- 1,000 a year are needed, one per homogenizer. The part carries the stator at the foot of the working head and encloses a 10 mm shaft turning at 18,000 rpm.
- Zero is the stator's seat for the tube, a ledge from 13.2 to 15 mm across. Inside it, flush, lies the 13 mm flange of a bush, which the tube must hold down.
- The stator's bore is 15 mm up to 2.5 mm, M16 × 1 left-hand to 11 mm, then 16.1 mm to 17 mm.
- At the top, a 304 collar has a 16.05 mm bore from 142 mm to a shoulder at 152 mm. This joint is permanent.
- A sealed bearing closes the top at 155 mm. Liquid must not reach it.
- The sample stands 16 to 106 mm up the tube, and should also get inside to cool the bush. The stator has its own feed for shallow immersion.
- Unscrewing the stator takes 1.5 N m.
- Food contact; autoclave at 121 °C.

Food contact, the autoclave and a weld to a 304 collar lead to stainless steel 304, turned and then polished after welding.

- **Bore, 12 mm:** this leaves 1 mm all round the shaft for liquid, and the end face still laps the bush flange by 0.5 mm.
- **Lower end:** a 14.8 mm nose, 3 mm long, passes into the stator's 15 mm bore and lands on its ledge. The M16 × 1 left-hand thread follows, up to 12 mm.
- **Side holes:** two 4 mm holes go through one wall. The one at 24 mm admits liquid when the sample covers it. The one at 126 mm stays above the highest level, so it vents air that the sealed bearing would otherwise trap. Liquid that climbs the shaft can leave there, 27 mm below the bearing.
- **Upper end:** plain, 16 mm across, with a small chamfer to enter the collar. The weld is 130 mm from the thread.
- **Strength:** at the thread root, 1.5 N m gives 1,500 × 7.4 / 2,674 = 4 MPa.

The model, in CadQuery:

```python
"""Tube."""

import cadquery as cq

HEAD_L = 240
SOCKET_L = 25
COLLAR_L = 29
COLLAR_SEAT = 10
STATOR_FLOOR = 44
TUBE_D = 16
TUBE_BORE = 12
SIDE_HOLE = 4
TUBE_Z = STATOR_FLOOR - HEAD_L
COLLAR_Z = -SOCKET_L - COLLAR_L
TUBE_L = COLLAR_Z + COLLAR_SEAT - TUBE_Z
SIDE_HOLES = (24, TUBE_L - 26)  # liquid inlet and overflow, at the back
CHAMFER = 0.5

tube = (
    cq.Workplane("XZ")
    .polyline([
        (14.8 / 2, 0),
        (14.8 / 2, 3),
        (TUBE_D / 2, 3.6),
        (TUBE_D / 2, TUBE_L - CHAMFER),
        (TUBE_D / 2 - CHAMFER, TUBE_L),
        (TUBE_BORE / 2, TUBE_L),
        (TUBE_BORE / 2, 0),
    ])
    .close()
    .revolve(360, (0, 0), (0, 1))
)

side_holes = (
    cq.Workplane("XZ")
    .pushPoints([(0, z) for z in SIDE_HOLES])
    .circle(SIDE_HOLE / 2)
    .extrude(-TUBE_D)
)

result = tube.cut(side_holes)
```
